- Central water way of an exchangeable dental syringe tip; air at up to 5.5 bar flows round it.
- Datum: inner end of the outer tube; "behind" means toward the syringe.
- Outer tube: bore 2.2 mm; 62.1 mm straight, a 30 degree bend at 12 mm centre-line radius, then 18.8 mm straight to the mouth. Three ribs, 2 mm long, are pressed onto the water tube at each end.
- Behind the datum it passes a 1.85 mm hole, then an O-ring 1.5 x 1 in a pocket of 3.35 mm bore, from 2.0 to 3.2 behind. A sump 2 mm across follows, to 4.1.
- It is pushed into that ring at every tip change and must not cut it.
- Water: 2.75 bar, at least 150 ml a minute.
- Steam sterilised at 138 °C.
- One per tip, 5,000 a year.

I start from the O-ring. An outside diameter of 1.7 mm leaves it 0.825 mm in its pocket, a squeeze of 17 percent, and leaves the air a gap of 0.25 mm inside the outer tube.

With a 0.4 mm wall the bore is 0.9 mm. At 150 ml/min the water runs at 3.9 m/s, and I estimate a loss of about 45 kPa of the 275 supplied. Drawn stainless 304 capillary comes in this form and stands the steam.

The tube ends 4.05 mm behind the datum, past the ring and just short of the sump's end. Its last 0.7 mm is coned down to 1.1 mm. The ring's hole closes to about 1.35 mm in its pocket, so the cone enters before it starts to stretch the rubber.

At the mouth it is faced flush with the outer tube, with a 0.1 mm chamfer. It is turned straight and bent inside the outer tube, so the two curves match.

The model, in FreeCAD:

```python
"""Water tube. The datum, the outer tube's inner end, is at z = 25.7; z rises toward the mouth."""

import math

import FreeCAD as App
import Part
from FreeCAD import Vector

SOCKET_FLOOR = 23.7
POCKET_DEPTH = 1.2
POCKET_FLOOR = SOCKET_FLOOR - POCKET_DEPTH
TIP_D = 3.7
TIP_CORNER = 91
TIP_LEG = 22
TIP_BEND = 30
TIP_BEND_R = 12
WATER_D, WATER_WALL, WATER_FOOT, WATER_BREAK = 1.7, 0.4, POCKET_FLOOR - 0.85, 0.1
STUB_NOSE = [(1.1, WATER_FOOT), (WATER_D, WATER_FOOT + 0.7)]  # its end is smaller than the hole of the fitted separating ring


def along_tip(distance):
    """The point at a distance past the corner, along the bent leg."""
    angle = math.radians(TIP_BEND)
    return Vector(0, distance * math.sin(angle), TIP_CORNER + distance * math.cos(angle))


def bent_rod(d, foot):
    tangent = TIP_BEND_R * math.tan(math.radians(TIP_BEND / 2))
    bend_start = TIP_CORNER - tangent
    bend_center = Vector(0, TIP_BEND_R, bend_start)
    bend_axis = Vector(-1, 0, 0)

    disc = Part.Face(Part.Wire(Part.makeCircle(d / 2, Vector(0, 0, foot))))
    straight = disc.extrude(Vector(0, 0, bend_start - foot))

    disc = Part.Face(Part.Wire(Part.makeCircle(d / 2, Vector(0, 0, bend_start))))
    bend = disc.revolve(bend_center, bend_axis, TIP_BEND)

    disc = disc.rotated(bend_center, bend_axis, TIP_BEND)
    leg = disc.extrude(along_tip(TIP_LEG) - along_tip(tangent))
    return straight.multiFuse([bend, leg])


def bent_tube(d, wall, foot):
    return bent_rod(d, foot).cut(bent_rod(d - 2 * wall, foot))


nose_points = [Vector(d / 2, 0, z) for d, z in [*STUB_NOSE, (TIP_D, WATER_FOOT)]]
nose_profile = Part.Face(Part.makePolygon(nose_points + nose_points[:1]))
nose_cutter = nose_profile.revolve(Vector(0, 0, 0), Vector(0, 0, 1), 360)

tube = bent_tube(WATER_D, WATER_WALL, WATER_FOOT).cut(nose_cutter)

end_face = max(tube.Faces, key=lambda face: face.CenterOfMass.z)
outer_edge = max(end_face.Edges, key=lambda edge: edge.Length)
result = tube.makeChamfer(WATER_BREAK, [outer_edge])

Part.show(result)
```
